A steel water tube of 6.35 mm winds loosely round the foot of a robot arm. As the waist turns, the coil opens and closes. Four supports round it must carry the turns and keep them from rubbing on each other.

- Datum: the underside of the lowest turn, and a radius of 300 mm from the waist axis.
- Up to three turns pass each support, each about 24 mm above the last.
- The tube's centre line moves between 304 and 457 mm radius, sliding on the support at every move.
- One turn weighs 5 N.
- The support is screwed to the side of a steel post, 50 mm wide and centred on the datum radius, which ends at least 5 mm below the datum. Two M5 screws sit 30 mm apart, 36 mm below the datum.
- Wet with spray; no lubricant.
- The tube must not be scratched.
- 1,200 a year.

Steel sliding on steel, wet and dry by turns, would score the tube. Acetal slides without grease and is softer than the tube, so the whole support is cut from 10 mm acetal sheet by laser, and its two screw holes are drilled.

It is a comb. A spine at the outside carries rungs at 0, 24 and 48 mm, so each turn has a level of its own. The tube travels between 300 mm radius, where the upper rungs end in 6 mm heels that stop it slipping off, and the spine's face at 462 mm. That leaves 0.8 mm inside and 1.8 mm outside at the extremes.

The upper rungs are 8 mm high and reach 162 mm from the spine. A quarter of a turn's weight, 1.3 N at the tip, bends one by 1.3 × 162³ / (3 × 2,800 × 427) = 1.5 mm, against 9.6 mm down to the turn below. A hook at the top of the spine keeps the top turn from jumping out when the coil is wide open.

CAD program (build123d, mm):

```python
"""Coil guide."""

import functools
import math
from collections import namedtuple
from build123d import *

FRONT = (1, 0, 0)
BACK = (-1, 0, 0)
LEFT = (0, 1, 0)
RIGHT = (0, -1, 0)
UP = (0, 0, 1)
HERE = Location()
Sheet = namedtuple("Sheet", "thickness corners bends", defaults=[()])  # corners (x, y, radius) in the flat; bends (y at which it starts, angle)
Screws = namedtuple("Screws", "name size length grip places kind")
Cut = namedtuple("Cut", "kind name at way size depth above cored", defaults=[0, 0])  # a machined feature, entered against way


def place(frame, origin, z=UP, x=None):
    return frame * Plane(origin, x_dir=x or (LEFT if abs(Vector(z).X) > 0.99 else UP if abs(Vector(z).X) > 0.01 else FRONT), z_dir=z).location


def point(frame, *xyz):
    return (frame * Pos(*xyz)).position


def heading(frame, way):
    return point(frame, *way) - frame.position


def screws(name, size, length, grip, frames, way, spots, kind="ISO4762"):
    frames = frames if isinstance(frames, list) else [frames]
    return Screws(name, size, length, grip, [place(frame, spot, way) for frame in frames for spot in spots], kind)


def seen_from(frame, pattern, drop, only):
    return [(point(at, 0, 0, -drop), heading(at, UP)) for at in (frame.inverse() * p for p in pattern.places[:only])]


def cleared(pattern, frame, only=None, drop=0, depth=0, from_behind=False):
    spots = seen_from(frame, pattern, pattern.grip if from_behind else drop, only)
    return [Cut("drill", pattern.name, at, -way if from_behind else way, CLEARANCE[pattern.size], (depth or pattern.grip) + 0.5) for at, way in spots]


def allowance(thickness, angle=90):
    """The flat length of a bend."""
    return math.radians(abs(angle)) * thickness * (INNER_BEND + K_FACTOR)


PITCH = {3: 0.5, 4: 0.7, 5: 0.8, 6: 1, 8: 1.25, 10: 1.5, 12: 1.75, 16: 2, 20: 1.5, 36: 1.5}
TAP_DRILL = {3: 2.5, 4: 3.3, 5: 4.2, 6: 5, 8: 6.8, 10: 8.5, 12: 10.2, 16: 14, 20: 18.5, 36: 34.5}
CLEARANCE = {3: 3.4, 4: 4.5, 5: 5.5, 6: 6.6, 8: 9, 10: 11, 12: 13.5, 16: 18}
LEAD_IN = 0.5
INNER_BEND, OUTER_BEND, K_FACTOR = 1.5, 2.5, 0.43  # radii of bent sheet, in thicknesses
CUTTER_RADIUS = 10
DRILL_POINT = 140
PLATE = 20
BASE = Pos(0, 0, PLATE) * Rot(0, 0, 180)
POST = 6
POST_WIDTH = 50
POST_RADIUS = 300
POST_ANGLES = (57, 123, 212, 303)
GUIDE = 10
POST_HOLE_X = (-15, 15)
INLET_ANGLE = 160
WAIST_COIL_RADIUS = 365
GUIDE_FLOORS, TIER, RUNG, HEEL, GUIDE_REACH, GUIDE_SPINE, GUIDE_SCREW_DROP = (178.5, 183, 165, 171), 24, 8, (6, 6), 162, (16, 88), 36
POSTS_AT = [BASE * Rot(0, 0, a) * Pos(POST_RADIUS, 0, 0) for a in POST_ANGLES] + [BASE * Rot(0, 0, INLET_ANGLE) * Pos(WAIST_COIL_RADIUS + 3, 0, 0)]
COMBS_AT = [at * Pos(0, 0, floor) for at, floor in zip(POSTS_AT, GUIDE_FLOORS)]
GUIDES_AT = [place(at, (0, GUIDE, 0), RIGHT) for at in COMBS_AT]
GUIDE_SCREWS = screws("Guide screw", 5, 25, GUIDE + POST, COMBS_AT, LEFT, [(x, GUIDE, -GUIDE_SCREW_DROP) for x in POST_HOLE_X])


def rung(top):
    """Along a rung's top from the spine to its heel, and back underneath."""
    return [(GUIDE_REACH, top, 3), (0, top, 3), (0, top + HEEL[1], 2), (-HEEL[0], top + HEEL[1], 2), (-HEEL[0], top - RUNG, 3), (GUIDE_REACH, top - RUNG, 3)]


GUIDE_BACK, GUIDE_HOOK = GUIDE_REACH + GUIDE_SPINE[0], GUIDE_REACH - 12
COIL_GUIDE = Sheet(GUIDE, [(-POST_WIDTH / 2, -50, 4), (POST_WIDTH / 2, -50, 4), (POST_WIDTH / 2, -20, 10), (GUIDE_BACK, -20, 8), (GUIDE_BACK, GUIDE_SPINE[1], 6), (GUIDE_HOOK, GUIDE_SPINE[1], 3),
                           (GUIDE_HOOK, GUIDE_SPINE[1] - RUNG, 3), (GUIDE_REACH, GUIDE_SPINE[1] - RUNG, 3), *rung(2 * TIER), *rung(TIER), (GUIDE_REACH, 0, 3), (-POST_WIDTH / 2, 0, 4)])
GUIDE_HOLES = cleared(GUIDE_SCREWS, GUIDES_AT[0], 2, depth=GUIDE)


def polygon(points, plane=Plane.XY):
    return plane.location * Face(Wire.make_polygon([Vector(*p) for p in points]))


@functools.cache
def cutter(kind, size, depth, above):
    """The room that a machined feature takes, with its mouth on z = 0."""
    with BuildPart() as room:
        if isinstance(size, tuple):
            with BuildSketch(Plane.XY.offset(-depth)):
                if kind == "skim":
                    Rectangle(*size)
                else:
                    RectangleRounded(*size[:2], size[2] if kind == "window" else CUTTER_RADIUS)
            extrude(amount=depth + above + 0.2)
        else:
            r, top = size / 2, above + 0.2 * (kind != "groove")
            wall = [(r + LEAD_IN + 0.2, 0.2), (r, -LEAD_IN), (r, -depth)] if kind == "seat" else [(r, top), (r, -depth)]
            if kind in ("tap", "ream"):
                core, deeper = pilot_hole(kind, size)
                wall += [(core / 2, -depth), (core / 2, -depth - deeper)]
            tip = wall[-1][0] / math.tan(math.radians(DRILL_POINT / 2)) if kind in ("tap", "ream", "drill") else 0
            revolve(polygon([(0, wall[0][1]), *wall, (0, wall[-1][1] - tip)], Plane.XZ), Axis.Z)
    return room.part


def pilot_hole(kind, size):
    """The drill under a tap or reamer, and how much deeper it goes."""
    return (TAP_DRILL[size], 2 * PITCH[size]) if kind == "tap" else (size - (0.2 if size <= 13 else 0.25), 0.5)


def room_of(cut):
    return place(HERE, cut.at, cut.way) * cutter(cut.kind, cut.size, cut.depth, cut.above)


def machine(cuts):
    """Takes the faces and bores one by one, then each kind of hole, out of the part that is being built."""
    holes = ("spot", "drill", "tap", "ream")
    for batch in [[c] for c in cuts if c.kind not in holes] + [[c for c in cuts if c.kind == kind] for kind in holes]:
        if batch:
            add([room_of(c) for c in batch], mode=Mode.SUBTRACT)


def rounded_path(corners):
    """(start, middle, end) of the arc at each inner corner of a path of (point, radius)."""
    arcs = []
    for (a, _), (b, r), (c, _) in zip(corners, corners[1:], corners[2:]):
        u, v = (b - a).normalized(), (c - b).normalized()
        half = math.radians(u.get_angle(v)) / 2
        arcs.append((b - u * r * math.tan(half), b + (v - u).normalized() * r * (1 / math.cos(half) - 1), b + v * r * math.tan(half)))
    return arcs


def flat_of(sheet):
    corners = [(Vector(x, y), r) for x, y, r in sheet.corners]
    arcs = rounded_path(corners[-1:] + corners + corners[:1])
    with BuildSketch() as flat:
        with BuildLine():
            for last, arc in zip(arcs[-1:] + arcs, arcs):
                Line(last[2], arc[0])
                ThreePointArc(*arc)
        make_face()
    return flat.sketch


def bend_axis(thickness, angle):
    return thickness * (OUTER_BEND if angle > 0 else -INNER_BEND)


def leaves(sheet):
    """Each flat stretch of a bent sheet: from y, to y, and where the folds before it carry it."""
    t, at, start, out = sheet.thickness, HERE, -1000, []
    for y, angle in sheet.bends:
        out.append((start, y, at))
        pivot, start = bend_axis(t, angle), y + allowance(t, angle)
        at = at * Pos(0, y, pivot) * Rot(angle, 0, 0) * Pos(0, -start, -pivot)
    return out + [(start, 1000, at)]


sheet = COIL_GUIDE
holes = GUIDE_HOLES

t, flat = sheet.thickness, flat_of(sheet).face()
strip = lambda y0, y1: (flat & polygon([(-1000, y0), (1000, y0), (1000, y1), (-1000, y1)])).faces()[0]
with BuildPart() as piece:
    for y0, y1, at in leaves(sheet):
        extrude(at * strip(y0, y1), amount=t, dir=heading(at, UP))
    for (y, angle), (_, _, at) in zip(sheet.bends, leaves(sheet)):
        zone = strip(y, y + allowance(t, angle)).bounding_box()
        edge = polygon([(zone.min.X, y, 0), (zone.max.X, y, 0), (zone.max.X, y, t), (zone.min.X, y, t)])
        revolve(at * edge, Axis(point(at, 0, y, bend_axis(t, angle)), heading(at, FRONT if angle > 0 else BACK)), abs(angle))
    machine(holes)

result = piece.part
```
